A crossed roller bearing sits in the mouth of a robot arm's joint and must be held there. Its outer ring, from 108.2 to 116 mm across, stands 0.2 mm proud of the housing's end face, which is the datum and measures 128 mm outside. The housing has room for M3 threads on a 122 mm circle. A shaft of 105 mm turns inside, and a rubber seal on it rubs, between 112 and 115 mm across, on whatever closes the mouth. The next link turns 7 mm in front of the housing. The joint tilts the bearing with up to 233 N m, outdoors in dust and rain; 15 joints of this size are built a year.

The seal needs most of the 7 mm gap, so the bearing is held by a thin turned ring: 6061-T6, 3 mm thick, 111 mm inside and 128 mm outside.

It laps the bearing's outer ring by 2.5 mm and clears the shaft by 3 mm. Because the bearing stands proud, the ring meets it first. But the screws pull 3 mm outside the bearing's edge, and so thin a ring dishes until its rim, 6 mm outside that edge, rests on the housing. This takes 2π × 70 000 × (0.2 / 6) × 3³ × ln(64 / 55.5) / 12 = 4700 N mm, or 4700 / (12 × 3) = 130 N a screw. Bearing and rim share the rest equally: of 2 kN a screw, set with about 1.2 N m, the bearing gets 130 + 1870 / 2 = 1070 N.

Twelve M3 screws share the tilting. At the bearing's edge the most loaded one must hold 4 × 233 / (12 × 0.116) = 670 N, less than the 1070 N, so the bearing stays seated. Without preload that screw, halfway between bearing and rim, would see twice as much, 1.3 kN; an M3 of class 8.8 bears 2.9 kN. On the 122 mm circle their low heads end just outside the seal's track.

The seal would wear bare aluminium, so the ring is hard anodised. Its edges are broken by 0.3 mm, and by 0.5 mm at the bore toward the bearing.

CAD program (CadQuery, mm):

```python
"""Large presser ring."""

import cadquery as cq

PRESSER_GAP = 0.2
D = 128
SEAT = 116
PRESSER_PCD = 122
PRESSER_SCREWS = 12
ROLLER_SHOULDER = 2.5
PRESSER_T = 3
CLEARANCE = 3.4
ROLLER_Z0 = -PRESSER_GAP

bore, face = SEAT / 2 - ROLLER_SHOULDER, ROLLER_Z0 - PRESSER_T

result = (
    cq.Workplane("XY", origin=(0, 0, face))
    .circle(D / 2)
    .circle(bore)
    .extrude(PRESSER_T)
    .faces("<Z").edges().chamfer(0.3)
    .faces(">Z").edges(cq.selectors.RadiusNthSelector(1)).chamfer(0.3)
    .faces(">Z").edges(cq.selectors.RadiusNthSelector(0)).chamfer(0.5)
    .faces("<Z").workplane(origin=(0, 0, face))
    .polarArray(PRESSER_PCD / 2, 0, 360, PRESSER_SCREWS)
    .hole(CLEARANCE)
)
```
